In an emergency a glider drops a steel weight, Ø66 × 67 mm and 1.8 kg, through a Ø72 hole in the bottom of its tail skin. We need a guide so that it can't tilt and catch on the way out, whether the glider is diving or climbing at up to 27°.

Take the hull axis and the front face of the tail plate as datum. The weight hangs upright, 37.5 mm ahead of that face, from 46 to 113 mm below the axis. The skin's inside is about 114 mm below the axis. The tail plate offers two M4 threads in its front face, at x = ±42, 66 mm below the axis. The release link and its lead are above the weight and need to stay reachable.

The space is flooded with seawater. Twenty a year.

The weight needs a smooth, upright tube with a foot on the tail plate. At 20 a year I print both as one piece in PA12 powder, which doesn't corrode beside the steel. It is printed with the bore upright, so each layer forms the whole circle.

- The bore is Ø68, 1 mm clear of the weight all round, with a 2.5 mm wall.
- It runs from 57 to 101 mm below the axis. The top 11 mm of the weight stays free, so the link can be reached, and the lower end stops about 13 mm above the skin's lowest line.
- The foot is 4 mm thick and 96 mm wide, with a hole for an M4 screw on each side of the tube. A rib of the same thickness backs the tube along its full height.

At 27° the weight leans on the wall with 1.8 × 9.81 × sin 27° = 8 N, which two M4 screws hold easily.

The model, in build123d:

```python
"""Weight chute. Leads the drop weight out through the skin at a pitch of up to 27 degrees. Its foot lies on the tail plate's front face, at z = 0."""

from build123d import *

CLEAR = {2: 2.2, 2.5: 2.9, 3: 3.4, 4: 4.5, 5: 5.5, 6: 6.6}


def both_sides(points):
    return [(side * u, v) for side in (1, -1) for u, v in points]


BLADDER_PLATE_AT = 1765
WEIGHT_D = 66
WEIGHT_AT = 1727.5
CHUTE_Y, CHUTE_BORE, CHUTE_WALL, CHUTE_FOOT, CHUTE_BOLTS = (-101, -57), WEIGHT_D + 2, 2.5, 4, both_sides([(42, -66)])


def aft_of(z, points=((0, 0),)):
    """Places on a face that looks aft. Holes and screw shanks run along a place's -Z."""
    return [Pos(x, y, z) for x, y in points]


def top_of(y, points):
    return [Pos(x, y, z) * Rot(-90, 0, 0) for x, z in points]


def boss(places, d, length, mode=Mode.ADD):
    with Locations(*places):
        Cylinder(d / 2, length, align=(Align.CENTER, Align.CENTER, Align.MIN), mode=mode)


def slab(x, y, z, mode=Mode.ADD):
    with Locations((x[0], y[0], z[0])):
        Box(x[1] - x[0], y[1] - y[0], z[1] - z[0], align=Align.MIN, mode=mode)


def drilled(places, d, depth):
    with Locations(*places):
        Hole(d / 2, depth)


(low, high), (x, y) = CHUTE_Y, CHUTE_BOLTS[0]
mouth = top_of(low, [(0, WEIGHT_AT - BLADDER_PLATE_AT)])
with BuildPart() as part:
    slab((-x - 6, x + 6), (y - 8, y + 8), (-CHUTE_FOOT, 0))
    slab((-8, 8), CHUTE_Y, (-CHUTE_FOOT, 0))
    boss(mouth, CHUTE_BORE + 2 * CHUTE_WALL, high - low)
    boss(mouth, CHUTE_BORE, high - low, Mode.SUBTRACT)
    drilled(aft_of(0, CHUTE_BOLTS), CLEAR[4], CHUTE_FOOT)

result = part.part
```
